Job: the third-stage wheel in a steering servo's gear train. At stall it carries 0.486 N m from the pinion that drives it into a case-hardened pinion pressed in from below.

Take z = 0 at the wheel's lower face.

- Driving pinion: 10 teeth, module 0.4, shift +0.4, axis 9.0 mm away, teeth from z −0.7 to 1.8. Reduction 3.5:1.
- Pressed-in pinion: 10 teeth, module 0.6, shift +0.4. Its toothed stub is 6.2 mm across and fills z 0 to 1.8; its end face is meant to run against a bush at z 2.0.
- Output shaft: 7.0 mm across, 11.25 mm away on the other side. The output gear's top is at z −0.35.

It runs in grease. We build 100,000 a year.

Strength decides the material here. The tooth force is 0.486 N m / 7.0 mm = 69 N, and the height allows a face of only 1.7 mm. The root stress is about 69 / (1.7 × 0.4 × 0.3) = 340 MPa. Brass yields near 310 MPa, so it is out. I use 42CrMo4 bar, already tempered to about 30 HRC, which yields near 750 MPa. It gets no further hardening, so the socket can give a little to the hard stub and not crack.

The wheel is a flat disc with 35 teeth of module 0.4. A shift of −0.4 keeps the 9.0 mm centre distance and the tip diameter at 14.48 mm, which passes the output shaft with 0.5 mm to spare. At 1.7 mm thick it leaves the stub 0.1 mm proud, so the pinion's end rubs on the bush and the wheel doesn't.

It is turned, then broached with a socket that follows the stub's ten teeth, 0.015 mm tight across their lands, and hobbed.

The model, in build123d:

```python
"""Wheel 3."""

import math
from typing import NamedTuple
from build123d import *

LEAD_IN = 0.3


class Gear(NamedTuple):
    module: float
    teeth: int
    shift: float
    backlash: float = 0.02
    topped: float = 0.0  # turned off the tip diameter

    @property
    def pitch_d(self):
        return self.module * self.teeth

    @property
    def tip_d(self):
        return self.module * (self.teeth + 2 + 2 * self.shift) - self.topped

    @property
    def root_d(self):
        return self.module * (self.teeth - 2.5 + 2 * self.shift)


PRESSURE_ANGLE = 20
MOTOR_PINION, WHEEL_1 = Gear(0.3, 9, 0.45, 0.01, topped=0.04), Gear(0.3, 51, -0.45, 0.04)  # a freer mesh, since the glued motor doesn't float as the gears do
PINION_1, WHEEL_2 = Gear(0.3, 10, 0.4, topped=0.04), Gear(0.3, 50, -0.4)
PINION_2, WHEEL_3 = Gear(0.4, 10, 0.4, topped=0.04), Gear(0.4, 35, -0.4)
PINION_3 = Gear(0.6, 10, 0.4)
CENTRE_PIN_L = 11.8
END_PIN_L = 7.8
PROUD = 0.1
TOOTH_BREAK = 0.1
GEAR_FLOAT, PIN_FLOAT, WHEEL_GAP = 0.2, 0.25, 0.35
INSERT_L = 1.5
Z_TOP_INSERT = 36.1
WHEEL_1_T, WHEEL_2_T, WHEEL_3_T = 0.8, 1.3, 1.7
HUB_D, CUP_D, Z_HUB_TOP = 9.6, 7.4, 33.4
Z_PIN_TOP = Z_TOP_INSERT + INSERT_L - PIN_FLOAT
Z_GEAR_1 = Z_PIN_TOP - CENTRE_PIN_L + INSERT_L
Z_WHEEL_2 = Z_GEAR_1 + PROUD + WHEEL_1_T + WHEEL_GAP
Z_GEAR_2 = Z_PIN_TOP - END_PIN_L + INSERT_L
Z_GEAR_3 = Z_WHEEL_2 + WHEEL_2_T + WHEEL_GAP
Z_GEAR_TOP = Z_TOP_INSERT - GEAR_FLOAT
STUB_1_D, STUB_2_D, STUB_3_D, STUB_PRESS = 3.2, 4.2, 6.2, 0.015
MOTOR_PINION_L = 1.8
UP = (Align.CENTER, Align.CENTER, Align.MIN)


def level(z):
    return Plane.XY.offset(z)


def polar(r, angle):
    return r * math.cos(angle), r * math.sin(angle)


def half_tooth(gear, r):
    """Half the angle that an involute tooth takes at radius r."""
    alpha = math.radians(PRESSURE_ANGLE)
    at_r = math.acos(min(1, gear.pitch_d / 2 * math.cos(alpha) / r))
    thickness = gear.module * (math.pi / 2 + 2 * gear.shift * math.tan(alpha)) - gear.backlash
    return thickness / gear.pitch_d + math.tan(alpha) - alpha - math.tan(at_r) + at_r


def tooth_gaps(gear, z):
    """The gaps between involute teeth, with round roots; one tooth points along +X."""
    tip, root = gear.tip_d / 2 + 0.05 * gear.module, gear.root_d / 2
    foot = root + 0.2 * gear.module
    start = max(foot, gear.pitch_d / 2 * math.cos(math.radians(PRESSURE_ANGLE)))
    radii = [start + (tip - start) * (k / 4) ** 1.5 for k in range(5)]

    def flank(r, side):
        return polar(r, side * (math.pi / gear.teeth - half_tooth(gear, r)))

    with BuildSketch() as gap:
        with BuildLine():
            for side in (-1, 1):
                Spline([flank(r, side) for r in radii])
                if start > foot:
                    Line(flank(foot, side), flank(start, side))
            ThreePointArc(flank(foot, -1), (root, 0), flank(foot, 1))
            ThreePointArc(flank(tip, -1), (tip, 0), flank(tip, 1))
        make_face()
    with BuildSketch(level(z)) as gaps:
        with PolarLocations(0, gear.teeth, start_angle=180 / gear.teeth):
            add(gap.sketch)
    return gaps.sketch


def socket_corners(pinion, stub_d):
    """Corners of the broached hole in a wheel that takes a pinion's stub spline, tight on its lands."""
    tip, root = (stub_d - STUB_PRESS) / 2, pinion.root_d / 2
    foot = root + 0.25 * pinion.module
    side = [(r, half_tooth(pinion, r)) for r in (foot, (foot + tip) / 2, tip)]
    tooth = [*[(r, -a) for r, a in side], (tip, 0), *side[::-1], (root, math.pi / pinion.teeth)]
    return [polar(r, 2 * math.pi * k / pinion.teeth + a) for k in range(pinion.teeth) for r, a in tooth]


def turned(profile):
    """A half section in the XZ plane, from (diameter, z) corners."""
    with BuildSketch(Plane.XZ) as section:
        Polygon(*[(d / 2, z) for d, z in profile], align=None)
    return section.sketch


def disc_profile(gear, t):
    b, d = TOOTH_BREAK, gear.tip_d
    return [(d - 2 * b, 0), (d, b), (d, t - b), (d - 2 * b, t)]


def pinion_profile(gear, length, stub_d, stub_l):
    """Stub spline at the bottom, full teeth above."""
    b, d = TOOTH_BREAK, gear.tip_d
    return [(stub_d - 4 * b, 0), (stub_d, 2 * b), (stub_d, stub_l), (d, stub_l), (d, length - b), (d - 2 * b, length)]


PROFILES = {
    "Motor pinion": disc_profile(MOTOR_PINION, MOTOR_PINION_L),
    "Pinion 1": pinion_profile(PINION_1, Z_GEAR_3 - Z_GEAR_1, STUB_1_D, PROUD + WHEEL_1_T),
    "Pinion 2": pinion_profile(PINION_2, Z_GEAR_TOP - Z_GEAR_2, STUB_2_D, Z_HUB_TOP - Z_GEAR_2),
    "Pinion 3": pinion_profile(PINION_3, Z_GEAR_TOP - Z_GEAR_3, STUB_3_D, PROUD + WHEEL_3_T),
    "Wheel 1": disc_profile(WHEEL_1, WHEEL_1_T),
    "Wheel 2": [*disc_profile(WHEEL_2, WHEEL_2_T), (HUB_D, WHEEL_2_T), (HUB_D, Z_HUB_TOP - Z_WHEEL_2 - LEAD_IN), (HUB_D - 2 * LEAD_IN, Z_HUB_TOP - Z_WHEEL_2)],
    "Wheel 3": disc_profile(WHEEL_3, WHEEL_3_T),
}
name = "Wheel 3"
gear = WHEEL_3
width = WHEEL_3_T
mate = PINION_3
stub_d = STUB_3_D
cup_depth = 0.0

profile = PROFILES[name]
height = profile[-1][1]
with BuildPart() as part:
    revolve(turned([(0, 0), *profile, (0, height)]), Axis.Z)
    if cup_depth:
        Cylinder(CUP_D / 2, cup_depth, align=UP, mode=Mode.SUBTRACT)
    with BuildSketch():
        Polygon(*socket_corners(mate, stub_d), align=None)
    extrude(amount=height, mode=Mode.SUBTRACT)
    extrude(tooth_gaps(gear, 0), width, mode=Mode.SUBTRACT)

result = part.part
```
